We need a rating label for the front of a cabinet power supply, 100,000 a year. Take the centre of the front as datum, x along its length and y across.

The front is bowed along x to a 320 mm radius and is smooth over 36 mm in y. Screwdriver holes sit in a row at each end: 4.8 mm holes at x = -38.3 and 4.2 mm holes at x = 38.3. Keep clear of both rows.

Two things must stay usable through the label. A trimmer is reached through a 3.8 mm hole at (8.4, 8). A 3 mm lamp sits in a 3.4 mm hole at (20.5, 8), its tip about 0.5 mm under the surface.

We can sink the front by up to 0.3 mm to suit your outline. Fingers and sleeves brush over it, and cabinet air reaches 50 °C.

The label has to stay down on a bowed face and leave the trimmer and lamp usable. Polyester film with adhesive does this at 50 °C, and a steel-rule die cuts outline and holes in one stroke.

I make it 66 × 32 mm. That leaves 2.9 mm to the edges of the larger screwdriver holes and 2 mm to each side of the smooth area. The film is 0.2 mm thick, so a shallow recess brings it flush and no edge stands up to catch a sleeve. Corners of 3 mm radius are harder to lift than square ones.

Over its length the face drops 33² / 640 = 1.7 mm at each end. Thin film follows that, so it is cut flat.

The trimmer's hole repeats the 3.8 mm below it. The lamp's is only 2 mm, which covers the gap round the lens and still passes the light.

CAD program (CadQuery, mm):

```python
"""Label, bowed as it lies on the front; the centre of the front is at (0, 0, 21.2)."""

import cadquery as cq

width = 40
height = 100
seam = 78.8
crown_r = 320
trim_hole = 3.8
lamp_hole = 2
trim_x, lamp_x, control_y = 8.4, 20.5, 8
label_l, label_w, label_r, label_t = 66, 32, 3, 0.2


def crown(depth):
    """All that lies more than depth under the bowed front."""
    return (
        cq.Workplane("XZ", origin=(0, 0, height - seam - crown_r))
        .circle(crown_r - depth)
        .extrude(width, both=True)
    )


label = (
    cq.Workplane("XY")
    .rect(label_l, label_w)
    .extrude(height - seam + 1)
    .edges("|Z")
    .fillet(label_r)
)
for x, d in ((trim_x, trim_hole), (lamp_x, lamp_hole)):
    label = label.cut(
        cq.Workplane("XY")
        .moveTo(x, control_y)
        .circle(d / 2)
        .extrude(height - seam + 1)
    )

result = label.intersect(crown(0)).cut(crown(label_t))
```
